- Arm by which a levelling rod keeps a robot's wrist horizontal.
- Datum: wrist pivot and the outer face of the wrist's cheek; x along the lever.
- Cheek: eight M4 on Ø65 round the pivot; two more M4 and, between them, a Ø8 dowel at radius 50.5, the dowel square to x.
- It also closes the cheek's Ø47 bearing bore and presses on a ring in it.
- Rod: Ø22 pin at x 163. The spacer beside the rod's eye bears on the lever 69 mm out from the cheek; the rod's middle lies 88 mm out.
- The rod pushes and pulls with up to 0.9 kN, at the ends of travel only about 20° off the lever's line.
- 200 a year.

The two ends lie in planes far apart, so the lever has to step outward. A cranked plate does this in one piece: laser-cut from 10 mm S355 and bent twice by 50°. A welded lever would need more pieces and could warp at the bearing face.

The rod's pull along the lever is 0.9 × cos 20° = 0.85 kN, 83 mm from the middle of the inner plate. That bends it with 71 N m. At the first bend the plate is 88 mm wide, which gives 71,000 / 1,460 = 49 MPa.

The bends have an inside radius of 25 mm, 2.5 times the thickness, so the plate doesn't crack. The first begins 42 mm from the pivot, beyond the ring of screws. A wide heel takes the dowel and the two extra screws, which stop the lever from slipping round. All holes are made after bending, in one set-up, so bending errors don't shift the pin.

CAD program (build123d, mm):

```python
"""Wrist lever."""

import math
from typing import NamedTuple
from build123d import *

def sin(angle):
    return math.sin(math.radians(angle))


def cos(angle):
    return math.cos(math.radians(angle))


def tan(angle):
    return math.tan(math.radians(angle))


def polar(radius, angle):
    return radius * cos(angle), radius * sin(angle)


def circle_of(d, count, first=0):
    return [polar(d / 2, first + 360 * k / count) for k in range(count)]


def facing(origin, out, x=None):
    """A working face: its normal points out of the metal."""
    return Plane(origin, x_dir=x or ((0, 1, 0) if abs(out[0]) > 0.99 else (1, 0, 0)), z_dir=out)


def top(z):
    return facing((0, 0, z), (0, 0, 1))


class Holes(NamedTuple):
    """A pattern of holes in a face. A tapped one is drawn at its major diameter."""
    face: Plane
    at: list
    d: float
    depth: float
    kind: str = "drill"  # drill, tap or ream
    blind: bool = False
    head: tuple = (0, 0)  # counterbore: diameter, depth
    sink: float = 0  # countersink diameter
    fine: float = 0  # pitch of a fine thread

    @property
    def pitch(self):
        return self.fine or PITCH[self.d]

    @property
    def core(self):
        """The drill's diameter."""
        return {"drill": self.d, "ream": self.d - 0.2, "tap": self.kind == "tap" and round((self.d - self.pitch) * 10 + 0.01) / 10}[self.kind]

    @property
    def drilled(self):
        """Depth of the drill's full diameter."""
        return self.depth + self.blind * (2 * self.pitch if self.kind == "tap" else self.kind == "ream")

    def seats(self, lift=0):
        """Where the screws' heads bear."""
        return [self.face.location * Pos(x, y, lift - self.head[1]) for x, y in self.at]


PITCH = {3: 0.5, 4: 0.7, 5: 0.8, 6: 1, 8: 1.25, 10: 1.5, 12: 1.75, 14: 2}
CLEAR = {3: 3.4, 4: 4.5, 5: 5.5, 6: 6.6, 8: 9, 10: 11, 14: 15.5}
DRILL_POINT = 140
LEAD = 0.5  # lead-in chamfer
FRONT_CRANK_LENGTH = 163
TRIANGLE_Y = -163
BALL_WIDTH, SPACER_WIDTH = 28, 5
ROD_OFFSET = BALL_WIDTH / 2 + SPACER_WIDTH  # from a plate to the middle of its rod
UPPER_ROD_Y = TRIANGLE_Y + ROD_OFFSET
CHEEK_R = 38
WRIST_HALF = 56
CHEEK_POINTS = circle_of(65, 8)
LEVER_POINTS, LEVER_DOWEL = [polar(50.5, -90 + turn) for turn in (-15, 15)], polar(50.5, -90)  # x along the lever
LEVER_THICK, LEVER_BEND, LEVER_ANGLE, LEVER_FLAT, LEVER_HEEL = 10, 25, 50, 42, (8, -22, 40)  # the crank's two bends are as round as its plate needs
PIN_BOSS_R = 20
EYE_BORE = 22


def corner_path(corners):
    """Corners (x, y), or (x, y, radius), or (x, y, -chamfer), as runs of one point, two (a chamfer) or three (an arc)."""
    runs = []
    for before, here, after in zip([corners[-1], *corners], corners, [*corners[1:], corners[0]]):
        p, size = Vector(*here[:2]), here[2] if len(here) > 2 else 0
        a, b = (Vector(*before[:2]) - p).normalized(), (Vector(*after[:2]) - p).normalized()
        half = a.get_angle(b) / 2
        if size > 0:
            runs.append([p + a * (size / tan(half)), p + (a + b).normalized() * (size / sin(half) - size), p + b * (size / tan(half))])
        else:
            runs.append([p - a * size, p - b * size] if size else [p])
    return runs


def outline(corners):
    """The face inside corner_path, looking along +z."""
    if sum(a[0] * b[1] - a[1] * b[0] for a, b in zip(corners, [*corners[1:], corners[0]])) < 0:
        corners = corners[::-1]
    runs, edges = corner_path(corners), []
    for run, following in zip(runs, [*runs[1:], runs[0]]):
        if len(run) > 1:
            edges.append(Edge.make_line(*run) if len(run) == 2 else Edge.make_three_point_arc(*run))
        if (following[0] - run[-1]).length > 1e-6:
            edges.append(Edge.make_line(run[-1], following[0]))
    return Face(Wire(edges))


def belt(circles):
    """The face inside a belt round circles (x, y, radius), listed anticlockwise."""
    lines = []
    for (x0, y0, r0), (x1, y1, r1) in zip(circles, [*circles[1:], circles[0]]):
        out = math.degrees(math.atan2(y1 - y0, x1 - x0) - math.acos((r0 - r1) / math.hypot(x1 - x0, y1 - y0)))
        lines.append(Edge.make_line(Vector(x0, y0) + polar(r0, out), Vector(x1, y1) + polar(r1, out)))
    arcs = [Edge.make_tangent_arc(a @ 1, a % 1, b @ 0) for a, b in zip(lines, [*lines[1:], lines[0]])]
    return Face(Wire([edge for pair in zip(lines, arcs) for edge in pair]))


def span(x0, x1, y0, y1, radius=0):
    return outline([(x0, y0, radius), (x1, y0, radius), (x1, y1, radius), (x0, y1, radius)])


def raise_face(face, plane, height, taper=0, mode=Mode.ADD):
    extrude(plane * face, height, plane.z_dir, taper=taper, mode=mode)


def cutter(corners):
    return Solid.revolve(Plane.XZ * outline(corners), 360, Axis.Z)


def drill(*patterns):
    for holes in patterns:
        r, (head_d, head_depth) = holes.d / 2, holes.head
        mouth = [(head_d / 2, 0), (head_d / 2, -head_depth), (r, -head_depth)] if head_d else [(holes.sink / 2, 0), (r, r - holes.sink / 2)] if holes.sink else [(r, 0)]
        end = [(r, -holes.depth), (0, -holes.depth)]
        if holes.blind:
            step = [(r, -holes.depth), (holes.core / 2, -holes.depth)] if holes.kind != "drill" else []
            end = [*step, (holes.core / 2, -holes.drilled), (0, -holes.drilled - holes.core / 2 / tan(DRILL_POINT / 2))]
        tool = cutter([(0, 0), *mouth, *end])
        add([holes.face.location * Pos(x, y) * tool for x, y in holes.at], mode=Mode.SUBTRACT)


LEVER_RISE = -(UPPER_ROD_Y + ROD_OFFSET) - WRIST_HALF - LEVER_THICK  # how far it is cranked out
LEVER_MID_R = LEVER_BEND + LEVER_THICK / 2
LEVER_SLOPE = (LEVER_RISE - 2 * LEVER_MID_R * (1 - cos(LEVER_ANGLE))) / sin(LEVER_ANGLE)
LEVER_TIP = LEVER_FLAT + 2 * LEVER_MID_R * sin(LEVER_ANGLE) + LEVER_SLOPE * cos(LEVER_ANGLE)  # where it is level again
LEVER_HOLES = [Holes(top(LEVER_THICK), CHEEK_POINTS + LEVER_POINTS, CLEAR[4], LEVER_THICK), Holes(top(LEVER_THICK), [LEVER_DOWEL], 8, LEVER_THICK, "ream"),
               Holes(top(LEVER_RISE + LEVER_THICK), [(FRONT_CRANK_LENGTH, 0)], EYE_BORE, LEVER_THICK, "ream", sink=EYE_BORE + 2 * LEAD)]


def lever_outline():
    """Seen along the pivot."""
    return belt([(0, 0, CHEEK_R), LEVER_HEEL, (FRONT_CRANK_LENGTH, 0, PIN_BOSS_R)])


def lever_stations():
    """Where the two bends begin and end: x and z of the plate's middle, and the y of its edges."""
    run, lift = LEVER_MID_R * sin(LEVER_ANGLE), LEVER_MID_R * (1 - cos(LEVER_ANGLE))
    sides = sorted(lever_outline().edges().filter_by(GeomType.LINE).sort_by(SortBy.LENGTH)[-2:], key=lambda edge: edge.center().Y)
    places = [(LEVER_FLAT, 0), (LEVER_FLAT + run, lift), (LEVER_TIP - run, LEVER_RISE - lift), (LEVER_TIP, LEVER_RISE)]
    return [(x, z + LEVER_THICK / 2, *[(side @ 0).Y + (x - (side @ 0).X) * (side % 0).Y / (side % 0).X for side in sides]) for x, z in places]


def across(x, z, low, high, angle):
    return Plane((x, 0, z), (0, 1, 0), (cos(angle), 0, sin(angle))) * span(low, high, -LEVER_THICK / 2, LEVER_THICK / 2)

def bend(start, end, way):
    shares = [k / 4 for k in range(5)]
    return [across(start[0] + way * LEVER_MID_R * sin(LEVER_ANGLE * f), start[1] + way * LEVER_MID_R * (1 - cos(LEVER_ANGLE * f)),
                   *[a + (b - a) * f for a, b in zip(start[2:], end[2:])], LEVER_ANGLE * f) for f in shares]

stations, far = lever_stations(), 2 * FRONT_CRANK_LENGTH
lower, upper = bend(stations[0], stations[1], 1), bend(stations[3], stations[2], -1)
with BuildPart() as lever:
    raise_face((lever_outline() & span(-far, LEVER_FLAT, -far, far)).face(), top(0), LEVER_THICK)
    loft(lower)
    loft([lower[-1], upper[-1]], ruled=True)
    loft(upper)
    raise_face((lever_outline() & span(LEVER_TIP, far, -far, far)).face(), top(LEVER_RISE), LEVER_THICK)
    drill(*LEVER_HOLES)

result = lever.part
```
